- Post inside the coil spring that presses a robot's driven wheel to the floor. It holds the spring's upper end. 200 a year.
- Datum: top of the 4 mm steel plate on which it stands; the plate has a 6.2 hole, through which an M6 x 12 screw holds the post from below.
- The spring rests on the wheel's carrier, 38 above the datum at ride height, moving ±10. The carrier's hole is 14 wide.
- Spring: inside 18.4, free length 89, 5.5 N/mm. It must be 60 long at ride height.
- A steel cap, 26 across and 4 thick with a 6.6 hole, covers the spring's top.
- Fitting must need no spring compressor. The carrier then hangs on its lower stop.
- The wheel has its own linear guide, so no side load. Dry, some dust.

The cap must sit at 38 + 60 = 98, which sets the length. A 12 mm diameter leaves 1 all round in the carrier's hole and 3 of wall around an M6 thread. C45 bright bar is used as drawn: cut, faced, chamfered, tapped at both ends and blackened.

The upper thread makes fitting safe. With the carrier hanging 10 low, the free spring's top stands at 28 + 89 = 117, which is 19 above the shaft. An M6 x 30 screw through the 4 mm cap reaches down 26, so it already has 7 of thread before it starts to press the spring. Turning it draws the cap down. The thread is 28 deep, so the screw doesn't bottom.

The lower thread makes it safe to take the spring out again. Both screws are about equally tight, so undoing the upper one may turn the round shaft off the lower one instead. An M6 x 12 reaches in only 12 − 4 = 8. After 8 of rise the spring is still pressed by 19 − 8 = 11, and throws shaft and cap up with 11 × 5.5 = 60 N. So the lower thread is 28 deep too, and the plate's designer is asked for an M6 x 30 here in place of the M6 x 12. That reaches in 26, so the spring is free before either thread ends. An M6 x 25 in 23 of thread would also do, but a shaft fitted upside down would then stop the upper screw 26 − 23 = 3 short. With equal threads either end may stand on the plate.

With the wheel fully up the spring pushes 39 × 5.5 = 214 N. On the 85 mm² around the thread that is 2.5 MPa.

CAD program (build123d, mm):

```python
"""Guide shaft. It stands inside the spring, whose long screw draws the cap down from the spring's free length while the wheel hangs on its stop."""

import math
from build123d import *

SKIRT = 40
PLATE_T = 4
FLOOR_Z = SKIRT + PLATE_T
WHEEL_D = 165
AXLE_Z = WHEEL_D / 2
AXLE_FLAT = 6.5
GUIDE_D = 12
SPRING_FITTED = 60
SPRING_SUNK = 2.5
GUIDE_Z = FLOOR_Z + PLATE_T
SADDLE_Z = AXLE_Z + AXLE_FLAT - 0.5                        # the clamp bears on the axle's flat
SPRING_Z = SADDLE_Z - SPRING_SUNK
GUIDE_L = SPRING_Z + SPRING_FITTED - GUIDE_Z
PITCH = {3: 0.5, 4: 0.7, 5: 0.8, 6: 1, 8: 1.25, 12: 1.5}
LEAD_IN = 0.5
UP = (Align.CENTER, Align.CENTER, Align.MIN)


def tan(degrees):
    return math.tan(math.radians(degrees))


def turned(*profile):
    """A solid of revolution about z from (radius, z) points."""
    with BuildPart() as body:
        with BuildSketch(Plane.XZ):
            Polygon(*profile, align=None)
        revolve(axis=Axis.Z)
    return body.part


def drill_blind(places, d, depth):
    """Blind tapped holes: the thread, then the tap drill's run-out and point."""
    core, end = (d - PITCH[d]) / 2, depth + 3 * PITCH[d]
    tool = turned((0, 0), (d / 2, 0), (d / 2, -depth), (core, -depth), (core, -end), (0, -end - core / tan(59)))
    with Locations(*places):
        add(tool, mode=Mode.SUBTRACT)


def on(z, points):
    return [Pos(x, y, z) for x, y in points]


def under(z, points):
    return [Location((x, y, z), (180, 0, 0)) for x, y in points]


d = GUIDE_D
length = GUIDE_L
thread_d = 6
lower = 28                                                 # as the upper: the spring is free before either screw lets go, and either end may stand below
upper = 28

with BuildPart() as rod:
    Cylinder(d / 2, length, align=UP)
    chamfer(rod.edges().filter_by(GeomType.CIRCLE), LEAD_IN)
    drill_blind(under(0, [(0, 0)]), thread_d, lower)
    drill_blind(on(length, [(0, 0)]), thread_d, upper)

result = rod.part
```
